This part hangs a hosed-down servo motor on its machine and passes the heat on. From the mounting face, forward positive, it needs an 80 mm square face for four M6 bolts on a 90 mm circle, a 70 h7 x 3 mm pilot, a 15 x 30 x 7 mm shaft seal within 62 mm across and +7.5 mm, and a 15 x 35 x 11 mm bearing from −2.3 to −13.3 mm, held both ways; at −8 mm the stator body seats, with a 67.95 x 3.3 mm spigot, a 68 x 1.5 mm O-ring and M4 screws at x ±21, y ±35 mm ending at −1.8 mm, and leaves room 42 mm across to −16.7 mm. The bearing brings 416 N radially (245 N at the tip x 92 / 54.2) and 178 N axially (98 + 80 of spring), the body 3.8 N m; 30,000 a year.

One piece has to keep pilot, seal and bearing on one axis and carry heat to the machine, so I die-cast it in A380 aluminium and turn the fits afterwards. The seal sits in a 56 mm boss that ends at +6.5 mm, 1 mm inside the limit. Behind it a land with a 27 mm bore stops the bearing, and a retaining ring in a 37 mm groove stops it the other way. The seat is 35.02 mm, which leaves room to bond the bearing in. The flange is 8 mm thick, so the M4 screws have 6.2 mm of thread. A ring-shaped hollow from behind leaves 3.3 mm of metal under the pilot; solid up to the register's floor, it would be 7.4 mm thick and prone to pores. The 68 mm register is 3.6 mm deep, so the body seats on its face and not on its spigot. A 1.2 mm step squeezes the O-ring by 20%.

The part in OpenSCAD (millimetres):

```openscad
// Front bracket.

$fn = 96;

FLANGE = 80;
FLANGE_T = 8;
FLANGE_R = 5.5;
FLANGE_TAPER = 1.5;
BOLT_CIRCLE = 90;
BOLT_HOLE = 6.6;
PILOT_D = 70;
PILOT_Z = 3;
BOSS_D = 56;
BOSS_Z = 6.5;
EDGE_BREAK = 0.3;  // on the cut edges that a hand meets
TIE_X = 21;
TIE_Y = 35;
TIE_HOLE = 4;
SPIGOT_D = 68;
REGISTER_H = 3.6;
GLAND_D = 72.2;
GLAND_H = 1.2;
FRONT_BEARING = [15, 35, 11];
FRONT_Z = -2.3;
BORE_GROOVE = [37, 1.6];
FRONT_HUB_D = 42;
FRONT_HUB_Z = -16.4;
SEAT_PLAY = 0.02;  // room for the retaining compound
SEAL_D = 30;
SEAL_W = 7;
LAND_D = 27;
BOLT_XY = BOLT_CIRCLE / 2 / sqrt(2);
FRONT_SEAT = FRONT_BEARING[1] + SEAT_PLAY;
FRONT_END_Z = FRONT_Z - FRONT_BEARING[2];
SEAL_Z = BOSS_Z - SEAL_W - 0.3;
ARC_STEPS = 8;
eps = 0.01;

function corners(x, y) = [[x, y], [-x, y], [-x, -y], [x, -y]];

BOLTS = corners(BOLT_XY, BOLT_XY);
TIES = corners(TIE_X, TIE_Y);

function unit(v) = v / norm(v);
function section_point(p) = [p[0] / 2, p[1]];

// Points of an arc of radius r that rounds corner c between its neighbours p and q.
function arc(p, c, q, r) =
    let (
        a = unit(p - c),
        b = unit(q - c),
        half = acos(a * b) / 2,
        centre = c + unit(a + b) * r / sin(half),
        from = c + a * r / tan(half) - centre,
        to = c + b * r / tan(half) - centre,
        sweep = 180 - 2 * half
    )
    [for (i = [0 : ARC_STEPS])
        let (t = i / ARC_STEPS)
        centre + (from * sin((1 - t) * sweep) + to * sin(t * sweep)) / sin(sweep)];

// A solid of revolution through [diameter, z] points; a third number rounds that corner.
module turned(points) {
    n = len(points);
    rotate_extrude()
        polygon([for (i = [0 : n - 1])
            let (c = section_point(points[i]))
            each len(points[i]) < 3
                ? [c]
                : arc(section_point(points[(i + n - 1) % n]), c,
                      section_point(points[(i + 1) % n]), points[i][2])]);
}

// Drafted plate with rounded corners and broken edges.
module flange() {
    top_r = FLANGE_R - FLANGE_T * tan(FLANGE_TAPER);
    break_r = EDGE_BREAK * sin(FLANGE_TAPER);
    break_z = EDGE_BREAK * cos(FLANGE_TAPER);
    hull()
        for (xy = corners(FLANGE / 2 - FLANGE_R, FLANGE / 2 - FLANGE_R))
            translate(xy)
                turned([
                    [0, -FLANGE_T],
                    [2 * (FLANGE_R - EDGE_BREAK), -FLANGE_T],
                    [2 * (FLANGE_R - break_r), break_z - FLANGE_T],
                    [2 * (top_r + break_r), -break_z],
                    [2 * (top_r - EDGE_BREAK), 0],
                    [0, 0]
                ]);
}

module boss() {
    turned([
        [0, -1], [PILOT_D, -1], [PILOT_D, PILOT_Z - 0.4], [PILOT_D - 0.8, PILOT_Z],
        [BOSS_D, PILOT_Z, 0.8], [BOSS_D - 0.4, BOSS_Z, 0.8], [0, BOSS_Z]
    ]);
}

// O-ring step, register and cored room
module room() {
    register_z = REGISTER_H - FLANGE_T;
    turned([
        [FRONT_HUB_D, -FLANGE_T - eps], [GLAND_D, -FLANGE_T - eps],
        [GLAND_D, GLAND_H - FLANGE_T], [SPIGOT_D, GLAND_H - FLANGE_T],
        [SPIGOT_D, register_z], [SPIGOT_D - 2, register_z],
        [SPIGOT_D - 2.8, -0.3, 1.5], [BOSS_D - 4, -0.3, 1],
        [BOSS_D - 6, PILOT_Z, 1.2], [FRONT_HUB_D + 1.2, PILOT_Z, 1.2],
        [FRONT_HUB_D, -FLANGE_T]
    ]);
}

module hub() {
    turned([
        [0, FRONT_HUB_Z], [FRONT_HUB_D - 1, FRONT_HUB_Z],
        [FRONT_HUB_D, -FLANGE_T], [FRONT_HUB_D, 0], [0, 0]
    ]);
}

// seats of the 15 x 30 x 7 seal, the 6202 bearing and its DIN 472 ring
module seats() {
    outer = FRONT_SEAT;
    groove_d = BORE_GROOVE[0];
    groove_w = BORE_GROOVE[1];
    turned([
        [0, BOSS_Z + eps], [SEAL_D + 0.6, BOSS_Z + eps], [SEAL_D + 0.6, BOSS_Z],
        [SEAL_D, BOSS_Z - 0.5], [SEAL_D, SEAL_Z], [LAND_D, SEAL_Z],
        [LAND_D, FRONT_Z], [outer, FRONT_Z],
        [outer, FRONT_END_Z], [groove_d, FRONT_END_Z],
        [groove_d, FRONT_END_Z - groove_w], [outer, FRONT_END_Z - groove_w],
        [outer, FRONT_HUB_Z + 0.3], [outer + 0.6, FRONT_HUB_Z],
        [outer + 0.6, FRONT_HUB_Z - eps], [0, FRONT_HUB_Z - eps]
    ]);
}

module bolt_hole() {
    mouth = BOLT_HOLE + 2 * EDGE_BREAK;
    turned([
        [0, -FLANGE_T - eps], [mouth, -FLANGE_T - eps], [mouth, -FLANGE_T],
        [BOLT_HOLE, EDGE_BREAK - FLANGE_T], [BOLT_HOLE, -EDGE_BREAK],
        [mouth, 0], [mouth, eps], [0, eps]
    ]);
}

module front_bracket() {
    difference() {
        union() {
            difference() {
                union() {
                    flange();
                    boss();
                }
                room();
            }
            hub();
        }
        seats();
        for (xy = BOLTS)
            translate(xy) bolt_hole();
        for (xy = TIES)
            translate([xy[0], xy[1], -FLANGE_T - eps])
                cylinder(d = TIE_HOLE, h = FLANGE_T + 2 * eps);
    }
}

front_bracket();
```
